The driven end of a 1.1 m roller brush runs in a 6003 bearing (17 × 35 × 10) that must also locate the roller endwise, both ways. Its holder sits on the inner face of a 4 mm end plate, which has a 32.2 mm hole and lets two M5 screws, 48 mm apart, through from outside; the bearing must lie 2 to 12 mm inboard of that face, and up to 35 mm inboard is free. A belt pulls the shaft with 260 N, 28.5 mm outboard of the same face. From outside, a tube must press the inner ring onto the shaft, and then a retaining ring that measures 24 mm over its ears must follow. Spray reaches it, and 300 are needed a year.

Everything here is round about one axis, so the holder is turned from 6061 bar, which stands the spray. Seat, eye and groove are cut in one chucking and stay true to each other.

The seat is 34.99 mm, a light press for a ring that stands still. A shoulder 2 mm inboard of the plate stops the bearing outward. Inward, a standard 35 mm circlip holds it, in a groove 37 mm across and 1.6 mm wide. The body is 16 mm long, which leaves a 2.4 mm land behind the groove to carry the thrust. DIN 472 asks for 3 mm at the ring's full load, but even 1000 N of thrust would shear this land, whose root measures π × 37 × 2.4 = 279 mm², with only 3.6 MPa.

The eye is 27 mm, so both the pressing tube and the 24 mm retaining ring pass through it.

A pilot 32 mm across and 4 mm long centres it in the plate's hole, with 0.2 mm of play. The clamped joint carries the belt's pull by friction, and the pilot would catch a slip. The screws enter M5 threads in the holder itself. With 62 mm outside diameter, each thread has 3 mm of metal towards the groove and 4.5 mm outward.

CAD program (OpenSCAD, mm):

```openscad
// Drive holder.
// A circlip keeps the roller's locating bearing against the shoulder.

$fn = 192;

BEARING_D = 35;
BEARING_W = 10;
SEAT = BEARING_D - 0.01;
HOLDER_GROOVE = [37, 1.6];  // diameter, width
HOLDER_D = 62;
HOLDER_L = 12;
HOLDER_PILOT = 32;
HOLDER_PILOT_L = 4;
HOLDER_EYE = 27;
HOLDER_PITCH = 48;
DRIVE_HOLDER_L = 16;
LEAD_IN = 0.5;
eps = 0.01;

HOLDER_HOLES = [[-HOLDER_PITCH / 2, 0], [HOLDER_PITCH / 2, 0]];

// Outer line (radius, height); each step has a lead-in.
function holder_line(length) = [
    [HOLDER_D / 2 - LEAD_IN, -length],
    [HOLDER_D / 2, LEAD_IN - length],
    [HOLDER_D / 2, -LEAD_IN],
    [HOLDER_D / 2 - LEAD_IN, 0],
    [HOLDER_PILOT / 2, 0],
    [HOLDER_PILOT / 2, HOLDER_PILOT_L - LEAD_IN],
    [HOLDER_PILOT / 2 - LEAD_IN, HOLDER_PILOT_L]
];

// Bore line (radius, height), from the eye down to the mouth of the seat.
function holder_bore(length) = [
    [HOLDER_EYE / 2, HOLDER_PILOT_L],
    [HOLDER_EYE / 2, BEARING_W - HOLDER_L],
    [SEAT / 2, BEARING_W - HOLDER_L],
    [SEAT / 2, 0.5 - length],
    [SEAT / 2 + 0.5, -length]
];

// Bearing seat behind the end plate, with its pilot in the plate;
// z = 0 is the plate's inner face, and z points outward.
module bearing_holder(length = HOLDER_L) {
    difference() {
        rotate_extrude()
            polygon(concat(holder_line(length), holder_bore(length)));
        for (p = HOLDER_HOLES)
            translate([p[0], p[1], -length - 1])
                cylinder(d = 5, h = length + HOLDER_PILOT_L + 2);
    }
}

module drive_holder() {
    difference() {
        bearing_holder(DRIVE_HOLDER_L);
        translate([0, 0, -HOLDER_L - HOLDER_GROOVE[1]])
            cylinder(d = HOLDER_GROOVE[0], h = HOLDER_GROOVE[1]);
    }
}

drive_holder();
```
